A nozzle carriage travels to and fro under a wheelchair's tyre, guided by two parallel rods. Design the rod.

1. It stands between two upright plates, 8 mm thick, whose facing sides are 314 mm apart. Each plate has a 4.5 mm hole on the rod's axis.
2. It also sets the distance between the plates.
3. The carriage's polymer bushes have an 8 mm bore to E10 and run dry at 100 mm/s.
4. Carriage and hose load it sideways with about 5 N.
5. Water and grit fall on it, and it can't be greased.
6. It must come out with hand tools.

The station has four, so twenty are made a year.

Polymer bushes that run dry want a smooth, rust-free partner, so the rod is bright stainless 304 bar, ground to 7.96 mm. In an E10 bore that leaves about 0.1 mm of play, enough to keep moving with damp and fine grit.

It is sawn a little long and its ends are faced square in a lathe, to 314 mm, exactly the distance between the plates. Both ends are tapped M4, 10 mm deep, for a screw through each plate. Drawn against the flat ends, the plates are held at their distance without nuts or shoulders. The screws have 0.5 mm of play in their 4.5 mm holes, more than the bushes have on the rod, and rods out of parallel would jam the carriage. So both rods' screws are first left slack, and each end's are tightened with the carriage run up to that end, which sets the rods parallel. With both screws out and one plate drawn aside, the rod slides free.

Stiffness is ample: 5 N at mid-span bends it by less than 0.1 mm, which a water jet does not notice. A 0.4 mm chamfer at each end lets the bushes slide on without being scraped.

The part in build123d (millimetres):

```python
"""Guide rod."""

from collections import namedtuple
from build123d import *

TAP_DRILL = {3: 2.5, 4: 3.3, 5: 4.2, 6: 5, 12: 10.5}
LEAD_IN = 0.4
HOLDER_T = 6
ROLLER_L = 300
ROLLER_GAP = 1
BAY_HALF = ROLLER_L / 2 + ROLLER_GAP + HOLDER_T
ROD_D = 7.96
BOTTOM = (Align.CENTER, Align.CENTER, Align.MIN)
UP, DOWN = (0, 0, 1), (0, 0, -1)
Drilled = namedtuple("Drilled", "at along d depth tap tap_depth sink ream blind", defaults=(0, 0, 0, 0, False))


def tapped(at, along, size, depth, blind=False):
    return Drilled(at, along, TAP_DRILL[size], depth + 4 * blind, size, depth, blind=blind)


def drill(holes):
    """Cuts a list of drilled, reamed, countersunk and tapped holes from the part in hand."""
    tools = []
    for h in holes:
        mouth = Plane(h.at, z_dir=h.along)
        tools.append(Solid.make_cylinder((h.ream or h.d) / 2, h.depth, mouth))
        if h.tap:
            tools.append(Solid.make_cylinder(h.tap / 2, h.tap_depth, mouth))
        if h.sink:
            tools.append(Solid.make_cone(h.sink / 2, h.d / 2, (h.sink - h.d) / 2, mouth))
    add(tools, mode=Mode.SUBTRACT)


def round_bar(d, start, end, at=(0, 0), mode=Mode.ADD):
    with Locations((*at, start)):
        Cylinder(d / 2, end - start, align=BOTTOM, mode=mode)


ROD_L = 2 * BAY_HALF
ROD_HOLES = [tapped((0, 0, 0), UP, 4, 10, blind=True), tapped((0, 0, ROD_L), DOWN, 4, 10, blind=True)]

with BuildPart() as rod:
    round_bar(ROD_D, 0, ROD_L)
    chamfer(rod.edges().filter_by(GeomType.CIRCLE), LEAD_IN)
    drill(ROD_HOLES)

result = rod.part
```
